- Purpose: covers a suction impeller, carries its motor and leads the air up round it. Datum: fan axis, glass at z = 0; mm.
- Deck cover below: round wall, radius 40.5, top at z 31, with an inner step of radius 39.4, 1.4 deep. Screws at (±15.5, ±42.5).
- Impeller: 73 across, top at z 31.5, anticlockwise seen from above, up to 30,000 rpm.
- Motor: can 35.8 x 50, 156 g, face at z 36, shaft down; 13 mm pilot; M3 holes at (0, ±12.5); 30 mN m peak.
- Shell above: opening of radius 26 from z 57.6. Four screw heads hang down to z 55.2, at radius 24 on the diagonals.
- The motor's lead enters at -15 degrees.
- Wires to hold at y +30.5: two of 1.8 and three of 1.6. At y -30.5: two of 1.3 and two of 1.1.
- Air: about 2.5 l/s, warm and damp.
- 100,000 a year.

Air leaves the impeller spinning at the wall and has to come back in to the motor. A low ABS dome does this, moulded in one straight draw but for the barbs of its wire forks.

Six curved vanes hang from its ceiling to z 32.2, 0.7 mm above the impeller. Their outer ends follow the swirl and lead the air inward. It rises through six openings round the motor, about 425 mm² in all, which 2.5 l/s passes at 6 m/s.

The motor stands on a 2 mm floor, centred by its pilot. A collar round it, with 5.6 mm of air gap, carries the flow up to the shell. Four notches clear the screw heads and a fifth lets in the lead.

A spigot 1.2 mm long centres the dome in the deck cover's step. Two barbed forks take the wires one above the other: the stacks are 8.4 and 4.8 mm high, and the forks 9 and 5.5 mm deep. Their barbs undercut the draw by 0.2 mm a side, and the steel outside the prongs would keep them from springing off. So the mould needs a separate sprung blade in each fork's gap, which stays in place until the steel outside has drawn 11 mm, clear of the 10.6 mm prongs. They then spring off the blade at about 1% strain, which ABS bears.

The model, in FreeCAD:

```python
"""Fan housing. A dome over the impeller that leads the air back in and up round the motor."""

import math
import FreeCAD as App
import Part
from FreeCAD import Vector

DRAFT = 1.0
WALL = 2.0
CLEAR_D = 3.3
FAN_R = 40.5
FAN_JOINT_Z = 31
FAN_TOP_Z = 38.5
FAN_MOTOR_Z = 36
FAN_MOTOR_D = 35.8
FAN_PILOT_D = 13
FAN_HOLE_Y = 12.5
FAN_COLLAR_R, FAN_COLLAR_Z, FAN_LEAD_ANGLE = 23.5, 57, -15
FORK_Y, FORK_BARB, FORKS = 30.5, 0.2, {1: (1.9, 9), -1: (1.4, 5.5)}  # the wire fork at each side: gap and depth
FAN_SCREWS = [(sx * 15.5, sy * 42.5) for sx in (1, -1) for sy in (1, -1)]
VANES, VANE_T, VANE_SWEEP, VANE_Z = 6, 1.2, 50, 32.2
ORIGIN, AXIS_Z = Vector(0, 0, 0), Vector(0, 0, 1)


def outline(corners):
    """A closed wire round corners (point, corner radius)."""
    nodes = []
    for i, (point, radius) in enumerate(corners):
        if radius:
            before = (corners[i - 1][0] - point).normalize()
            after = (corners[(i + 1) % len(corners)][0] - point).normalize()
            half = before.getAngle(after) / 2
            reach = radius / math.tan(half)
            middle = point + (before + after).normalize() * (radius / math.sin(half) - radius)
            nodes.append((point + before * reach, middle, point + after * reach))
        else:
            nodes.append((point,))
    edges = []
    for node, following in zip(nodes, nodes[1:] + nodes[:1]):
        if len(node) == 3:
            edges.append(Part.Arc(*node).toShape())
        edges.append(Part.makeLine(node[-1], following[0]))
    return Part.Wire(edges)


def oblong(length, width, z, r=0, at=(0, 0), angle=0):
    x, y = length / 2, width / 2
    wire = outline([(Vector(px, py, 0), r) for px, py in ((-x, -y), (x, -y), (x, y), (-x, y))])
    wire.Placement = App.Placement(Vector(at[0], at[1], z), App.Rotation(AXIS_Z, angle))
    return wire


def sectors(r0, r1, count, spoke, z, height):
    """The openings that radial spokes leave in a ring."""
    base = Vector(0, 0, z)
    ring = Part.makeCylinder(r1, height, base).cut(Part.makeCylinder(r0, height, base))
    spokes = [Part.makeBox(r1 + 2, spoke, height, Vector(0, -spoke / 2, z)).rotated(ORIGIN, AXIS_Z, 360 / count * k) for k in range(count)]
    return [s.makeFillet(0.8, [e for e in s.Edges if e.BoundBox.ZLength > height / 2]) for s in ring.cut(spokes).Solids]


def section(*points):
    """Half a section through the Z axis, from corners (r, z) or (r, z, corner radius)."""
    return Part.Face(outline([(Vector(p[0], 0, p[1]), p[2] if len(p) == 3 else 0) for p in points]))


def lean(height, draft=DRAFT):
    """What a wall of that height gains by its draft."""
    return abs(height) * math.tan(math.radians(draft))


def pin(d, z0, z1, at):
    """A straight pin or hole."""
    return Part.makeCylinder(d / 2, z1 - z0, Vector(at[0], at[1], z0))


def block(length, width, root, tip, at=(0, 0), angle=0, r=0):
    """A drafted rib, pad or pocket that measures length x width at its tip."""
    grow = lean(tip - root) * 0.7
    return Part.makeLoft([oblong(length + 2 * grow, width + 2 * grow, root, r and r + grow, at, angle), oblong(length, width, tip, r, at, angle)], True, True)


def polar(r, angle, centre=(0, 0)):
    return (centre[0] + r * math.cos(math.radians(angle)), centre[1] + r * math.sin(math.radians(angle)))


def wire_fork(gap, depth):
    """Two barbed prongs; the wires are pressed in between them, one above the other."""
    inner, outer = gap / 2, gap / 2 + 1.3
    points = [(inner - 0.04, -0.5), (outer + 0.1, -0.5), (outer - 0.1, depth + 1.6), (inner + 0.25, depth + 1.6), (inner - FORK_BARB, depth + 0.6), (inner, depth)]
    profile = Part.Face(Part.makePolygon([Vector(-3, y, z) for y, z in points + points[:1]]))
    prong = profile.extrude(Vector(6, 0, 0)).common(block(4, 8, -0.5, depth + 1.6))
    return [prong, prong.rotated(ORIGIN, AXIS_Z, 180)]


def vane(thick, z):
    """A return vane in plan. Its outer end leaves the wall along the swirl of the impeller, which turns anticlockwise."""
    inner, outer = FAN_COLLAR_R + 1, FAN_R - 2
    start, middle, end = [Vector(*polar(r, angle), z) for r, angle in ((inner, 0), ((inner + outer) / 2, -0.3 * VANE_SWEEP), (outer, -VANE_SWEEP))]
    centre = Part.Circle(start, middle, end).Center
    half = thick / 2
    a, m, b = [(p - centre).normalize() * half for p in (start, middle, end)]
    return Part.Wire([
        Part.Arc(start + a, middle + m, end + b).toShape(),
        Part.Arc(end + b, end + b.cross(AXIS_Z), end - b).toShape(),
        Part.Arc(end - b, middle - m, start - a).toShape(),
        Part.Arc(start - a, start + AXIS_Z.cross(a), start + a).toShape(),
    ])


bore, ceiling, pad, collar = FAN_R - 2.3, FAN_TOP_Z - WALL, FAN_MOTOR_Z - WALL, FAN_COLLAR_R
seat, root = FAN_MOTOR_D / 2 + 0.5, ceiling + 0.5

blade = Part.makeLoft([vane(VANE_T + 2 * lean(z - VANE_Z), z) for z in (VANE_Z, root)], True, True)
bowl = section((0, FAN_JOINT_Z), (bore + 1.2, FAN_JOINT_Z), (bore + 1.2, root + 0.5, 5), (0, root + 0.5)).revolve(ORIGIN, AXIS_Z, 360)
vanes = [blade.rotated(ORIGIN, AXIS_Z, 360 / VANES * k).common(bowl) for k in range(VANES)]

part = section((FAN_PILOT_D / 2 + 0.05, pad), (collar + 1.7, pad), (collar + 1.8, ceiling), (bore - 0.1, ceiling, 4), (bore + 0.05, FAN_JOINT_Z - 1.2), (bore + 1, FAN_JOINT_Z - 1.2), (bore + 1.05, FAN_JOINT_Z),
               (FAN_R, FAN_JOINT_Z), (FAN_R - 0.15, FAN_TOP_Z, 5.5), (collar + 2, FAN_TOP_Z, 1), (collar + 1.75, FAN_COLLAR_Z), (collar + 0.2, FAN_COLLAR_Z), (collar - 0.05, FAN_MOTOR_Z + 1),
               (seat, FAN_MOTOR_Z + 1), (seat - 0.3, FAN_MOTOR_Z), (FAN_PILOT_D / 2 + 0.05, FAN_MOTOR_Z)).revolve(ORIGIN, AXIS_Z, 360)
part = part.cut(sectors(seat + 0.9, collar - 0.4, VANES, 3.5, pad, 3))

added = list(vanes)
for x, y in FAN_SCREWS:
    angle = math.degrees(math.atan2(y, x))
    added.append(block(10, 7.4, FAN_JOINT_Z, FAN_JOINT_Z + WALL, polar(FAN_R + 3.8, angle), angle, r=1.5))
removed = []
for angle, width, depth in [(45 + 90 * k, 9, 3.5) for k in range(4)] + [(FAN_LEAD_ANGLE, 6.5, 6.5)]:
    removed.append(block(8, width, FAN_COLLAR_Z + 1, FAN_COLLAR_Z - depth, polar(collar + 1, angle), angle))
for side, fork in FORKS.items():
    added += [prong.translated(Vector(0, side * FORK_Y, FAN_TOP_Z)) for prong in wire_fork(*fork)]
for at in FAN_SCREWS + [(0, FAN_HOLE_Y), (0, -FAN_HOLE_Y)]:
    removed.append(pin(CLEAR_D, FAN_JOINT_Z, FAN_MOTOR_Z, at))

result = part.fuse(added).removeSplitter().cut(removed)
Part.show(result)
```
